A record cleaning arm rides on a post that slides up and down to suit the turntable. The stem is the fixed upright inside that post. Take heights from the floor of the base's recess, where the post's foot rests at its lowest.

- Below: a reamed seat in the steel base, 5.00 mm across and 10 mm deep, with a 5.4 mm mouth.
- Around: the post's bore, 6.0 mm across and 27.5 mm deep.
- From the side: an M3 set screw, 5 mm above the post's foot. Fully in, its flat tip is 2.0 mm from the axis. Its marks must not drag in the bore.
- Travel: 19 mm, ending in a positive stop. Keep at least 7 mm of stem in the post.
- Load: 10 N downward, 49 mm off the axis.

It also carries static charge from screw to base. One per stand, 10,000 a year.

Static has to pass, so the surface stays bare, and that calls for a metal that doesn't rust. Stainless 303 also machines well. The stem is turned from ground rod and has one flat milled on it.

The barrel is 5.9 mm across, 0.1 mm under the bore. It stands 27 mm high, 0.5 mm short of the bore's end, so the post's foot lands first. Raised by 19 mm, the post still holds 8 mm of stem.

The flat lies 2 mm from the axis and runs from 3 to 25.5 mm up. The screw marks only this flat, below the sliding surface. At full height the screw's upper edge is at 5 + 1.5 + 19 = 25.5 mm, so the end of the flat is the stop.

The spigot is 5.03 mm across, for a 0.03 mm press, and 9 mm long with a tapered lead-in. The shoulder sets the depth. Bending there is 490 N mm / 12.5 mm³ = 39 MPa.

CAD program (FreeCAD, mm):

```python
"""Stem."""

from math import radians, tan
import FreeCAD as App
import Part
from FreeCAD import Vector

EDGE = 0.5  # the usual chamfer or radius
SEAT_D = 5
TRAVEL = 19  # levels the beam on records 26 to 45 above the deck
BORE_D, BORE_DEPTH = 6, 27.5  # reamed in the post
STEM_D, STEM_H = BORE_D - 0.1, BORE_DEPTH - 0.5
SPIGOT_D, SPIGOT_L = SEAT_D + 0.03, 9  # pressed into the base up to its shoulder
FLAT_OFFSET = 2  # the set screw bears on a flat, whose upper end stops the post
LOCK_D = 3
LOCK_HEIGHT = 5
PRESS_LEAD, PRESS_ANGLE = 0.6, 15  # lead-in of the spigot: length, and degrees from the axis
FLAT_FROM, FLAT_TO = LOCK_HEIGHT - LOCK_D / 2 - EDGE, LOCK_HEIGHT + LOCK_D / 2 + TRAVEL
SPIGOT_FOOT_R = SPIGOT_D / 2 - PRESS_LEAD * tan(radians(PRESS_ANGLE))

stem = Part.makeCone(SPIGOT_FOOT_R, SPIGOT_D / 2, PRESS_LEAD, Vector(0, 0, -SPIGOT_L)).multiFuse([
    Part.makeCylinder(SPIGOT_D / 2, SPIGOT_L - PRESS_LEAD, Vector(0, 0, PRESS_LEAD - SPIGOT_L)),
    Part.makeCylinder(STEM_D / 2, STEM_H - EDGE),
    Part.makeCone(STEM_D / 2, STEM_D / 2 - EDGE, EDGE, Vector(0, 0, STEM_H - EDGE)),
])
flat = Part.makeBox(
    STEM_D, STEM_D, FLAT_TO - FLAT_FROM,
    Vector(-FLAT_OFFSET - STEM_D, -STEM_D / 2, FLAT_FROM),
)

result = stem.cut(flat)
Part.show(result)
```
